- Joins a glass lifter to the shackle on a crane's hook.
- Datum: the middle of the top face of a crosspiece, 38.1 mm wide and 63.5 mm high; forward is toward the operator.
- Shackle: 22 mm bolt, 30 mm between its eyes.
- Bolt positions: 20 mm behind the datum for loaded work, 30 mm in front for hanging empty, and a third 80 mm in front; all 38 mm up.
- The supply cable's grip hangs 45 mm in front and 10 mm below.
- Turning arms pass 82 mm behind the datum.
- Load: 9.5 kN in the rear position, leaning up to 12° forward. Outdoors.
- Quantity: 40 a year.

All positions lie in one plane, so a single plate can hold them. I cut it by laser from 12.7 mm S355, which goes easily into the shackle's 30 mm jaw.

The three holes are 23 mm, with at least 17.5 mm of steel above them. Tearing out takes two such sections: 9.5 kN / (2 × 17.5 × 12.7) = 21 MPa. The 22 mm bolt presses with 34 MPa.

The rear hole stands right over the crosspiece's back edge, so the load also tries to roll the lug over, with about 260 N·m once the pull leans forward. The plate therefore sits on the top face and reaches 53 mm down the front, and both faces are welded. Its back edge ends 49 mm behind the datum, clear of the arms. A 13 mm hole takes the cable grip. Both upper corners and the front one below them are rounded to 25 mm; the lower back corner and those of the foot stay sharp.

The part in CadQuery (millimetres):

```python
"""Lifting lug: x runs forward and y up from the datum; z starts on the plate's face at the operator's right hand, 6.35 mm from the datum, and runs to his or her left.

The depths and heights below count from another zero on the lifter, where the datum lies at depth 185 and height 680.
"""

import cadquery as cq

HEAVY = 12.7
HINGE_DEPTH = 185
CROSS_H, CROSS_W, CROSS_TOP = 63.5, 38.1, 680
EYE_H, EYE_HOLES, EYE_D, EYE_R = 718, (165, 215, 265), 23, 29
GRIP_EYE, GRIP_EYE_D = (230, 670), 13  # for the supply cable's stocking grip


def lifting_lug_outline():
    """It sits on the crosspiece and reaches down its front"""
    back, front, top = EYE_HOLES[0] - HINGE_DEPTH - EYE_R, EYE_HOLES[-1] - HINGE_DEPTH + EYE_R, EYE_H - CROSS_TOP + EYE_R
    corners = [
        (back, 0),
        (CROSS_W / 2, 0),
        (CROSS_W / 2, 10 - CROSS_H),
        (CROSS_W / 2 + 14, 10 - CROSS_H),
        (front, 10),
        (front, top),
        (back, top),
        (back, 0),
    ]
    return (
        cq.Sketch()
        .polygon(corners)
        .vertices()
        .filter(lambda v: v.Center().y > 5)
        .fillet(EYE_R - 4)
        .reset()
        .push([(d - HINGE_DEPTH, EYE_H - CROSS_TOP) for d in EYE_HOLES])
        .circle(EYE_D / 2, mode="s")
        .reset()
        .push([(GRIP_EYE[0] - HINGE_DEPTH, GRIP_EYE[1] - CROSS_TOP)])
        .circle(GRIP_EYE_D / 2, mode="s")
        .reset()
    )


outline = lifting_lug_outline()
thickness = HEAVY

result = cq.Workplane("XY").placeSketch(outline).extrude(thickness)
```
